A battery rides in a sheet-steel box on the side of a tracked machine that is washed with a hose. The box has a back plate, a floor and two end walls. Its top and its outer side are open, so that the battery can slide out sideways. We need whatever closes them, 300 a year.

Measure from the back plate's outer face and the underside of the floor. The end walls reach 216 mm out and 286 mm up, and the box is 358 mm long over them. Their top edges are folded into level lips with four M6 nuts, 46 and 206 mm out from the plate and 17 mm in from each end.

There is no load beyond branches and careless hands. Depot staff remove it with one key.

Two open faces that meet at an edge can be closed by one sheet with one bend. I laser-cut a blank in 2 mm DC01, fold it 90 degrees on a 2 mm inner radius and paint it. A single piece leaves no seam along the top corner, where water would run in.

The top lies on the lips and runs 216 mm flat before the bend. The outer wall therefore hangs 2 mm clear of the end walls, so it does not meet them and push the screw holes out of line. Along the machine the box's folds set the nuts, and there the holes give only 0.3 mm each way, or 0.6 mm between the nuts at one end and the other. Four folds lie between them, and at 0.2 mm a fold they can be 0.8 mm out. The holes must become slots, 6.6 mm wide and 8 mm long that way, which give 1 mm each way and still hide under an M6 button head. The outer wall drops to the underside of the floor. Along the machine the lid is 358 mm, flush with the box, but a twig can still find two edges at the ends: the outer wall's, at that 2 mm gap, and the top's, which overhangs the rounded fold of each lip by 4 mm.

Four 6.6 mm holes match the M6 nuts. The outer pair ends 6.7 mm before the bend, far enough that the fold does not pull them oval. All the screws are on top, in easy reach.

The model, in OpenSCAD:

```openscad
/*
Battery lid, modelled top face down.

x runs out from the back plate's outer face. z runs down from the lid's top, which is 288 mm above the underside of the floor.
y runs rearward from the machine's zero, 398 mm behind the box. BIN_X, BIN_Y and BIN_Z are the box's limits on the machine, z up.
*/

$fn = 96;
eps = 0.01;

CLEAR_6 = 6.6;
SHEET = 2;
BIN_X = [336, 555];
BIN_Y = [398, 756];
BIN_Z = [348, 634];
BIN_BACK_T = 3;
BIN_LID = [BIN_X[1] - BIN_X[0] - BIN_BACK_T, SHEET, BIN_Z[1] - BIN_Z[0] - SHEET];  // flat, inner bend radius, flat
BIN_LID_BOLTS = [for (x = [385, 545], y = [BIN_Y[0] + 17, BIN_Y[1] - 17]) [x, y]];

module drill(diameter, points, depth) {
    for (at = points)
        translate([at[0], at[1], -eps])
            cylinder(d = diameter, h = depth + 2 * eps);
}

function arc(centre, radius, start, end, steps = $fn / 4) =
    [for (i = [0:steps])
        let (angle = start + (end - start) * i / steps)
        centre + radius * [cos(angle), sin(angle)]];

// A strip between two values of y, folded up through a right angle.
module folded(path, thickness, y) {
    radius = path[1];
    outer = radius + thickness;
    centre = [path[0], outer];
    top = outer + path[2];

    translate([0, y[1], 0])
        rotate([90, 0, 0])
            linear_extrude(height = y[1] - y[0])
                polygon(concat(
                    [[0, 0]],
                    arc(centre, outer, -90, 0),
                    [[path[0] + outer, top], [path[0] + radius, top]],
                    arc(centre, radius, 0, -90),
                    [[0, thickness]]
                ));
}

module lid() {
    difference() {
        folded(BIN_LID, SHEET, [-BIN_Y[1], -BIN_Y[0]]);
        drill(CLEAR_6, [for (p = BIN_LID_BOLTS) [p[0] - BIN_X[0] - BIN_BACK_T, -p[1]]], SHEET);
    }
}

lid();
```
